The sprocket that places the tape in a feeder to ±0.05 mm turns on this fixed axle. The datum is the rear face of a 1 mm steel plate that lies against the frame's 2 mm web; both have a 4.0 mm hole. Behind the plate sit two ball bearings, 5 x 8 x 2.5 mm, between 0.3 and 5.7 mm, 0.4 mm apart. Their inner rings are 6.2 mm across. A wave washer behind them must press on the rear inner ring with 5 N, which it does when squeezed to 0.4 mm. The back cover leaves room to 7.0 mm behind the datum, and the next feeder begins 8.5 mm in front of it. With the motor stalled, the gear pushes with 18 N at 2.2 mm behind the datum and the tape with 8 N at 3.5 mm. It must come out for service. 4,000 a year.

Play in the bearings would move the pocket, so the axle is built round their preload. Its 4.99 mm journal is 5.8 mm long: two bearings, the gap between them and 0.4 mm more. A low-head M3 screw in the rear end stops on the axle itself, so the washer is always squeezed to 0.4 mm. Its 0.8 mm head ends 0.1 mm before the cover.

At the front a collar 6.0 mm across and 0.3 mm thick stops the bearings. It touches only the inner ring.

A 3.98 mm shank fits plate and web, and an M4 nut on a washer draws the collar against the plate. The thread's end has a 2 mm hexagon socket, because the round axle would otherwise turn with the nut.

At the shank the stress is (18 x 2.2 + 8 x 3.5) / 6.2 mm³ = 11 MPa. I chose 303 stainless, which turns and taps easily.

CAD program (CadQuery, mm):

```python
"""Sprocket axle. The datum, the rear face of the steel plate, lies at z = 7.5; z runs toward the front."""

from math import cos, radians
import cadquery as cq

WIDTH = 15
BACK = 2  # back wall; the tape runs in front of it
TAPE = 8
LANE = TAPE + 0.5  # tape track 8.5
FACE = BACK + LANE
WEB = FACE - 2  # inside of the frame's face
RUN = 0.04
PRESS = 0.02
LEAD_IN = 0.15
GEAR_PLATE_T = 1
GEAR_PLATE_W = WEB - GEAR_PLATE_T
BEARING_BORE = 5
BEARING_T = 2.5
BEARING_RING_D = 6.2
BEARINGS_W = (1.8, 4.7)
PRELOAD_T = 0.4
AXLE_END, AXLE_D, AXLE_TAPPED = BEARINGS_W[0] - PRELOAD_T, 4, 5.5
STUD_SOCKET = {3: (1.5, 1.8), 4: (2, 2.2)}  # across flats and depth: a key holds the axle while its nut is turned


def stud(d, end, m):
    """The section of a shank that stands in the gear plate, and of its thread m beyond the frame."""
    r = m / 2
    return [(d / 2, GEAR_PLATE_W), (d / 2, FACE), (r, FACE), (r, end - 0.2 * r), (0.8 * r, end), (0, end)]


def key_socket(body, m, end):
    """A hexagon socket, broached in a drilled hole, in the end of a thread."""
    across, depth = STUD_SOCKET[m]
    top = cq.Workplane("XY", origin=(0, 0, end))
    drilled = top.circle(across / 2).extrude(-(depth + 0.5))
    broached = top.polygon(6, (across + RUN) / cos(radians(30))).extrude(-depth)
    return body.cut(drilled).cut(broached)


journal, collar, shoulder = (BEARING_BORE - 0.01) / 2, BEARING_RING_D / 2 - 0.1, BEARINGS_W[1] + BEARING_T
axle = (
    cq.Workplane("XZ")
    .polyline([
        (0, AXLE_END), (journal - LEAD_IN, AXLE_END), (journal, AXLE_END + LEAD_IN),
        (journal, shoulder), (collar, shoulder), (collar, GEAR_PLATE_W),
        *stud(AXLE_D - PRESS, WIDTH, AXLE_D),
    ])
    .close()
    .revolve(360, (0, 0, 0), (0, 1, 0))
)
axle = axle.cut(cq.Workplane("XY", origin=(0, 0, AXLE_END)).circle(3 / 2).extrude(AXLE_TAPPED))
axle = key_socket(axle, AXLE_D, WIDTH)

result = axle
```
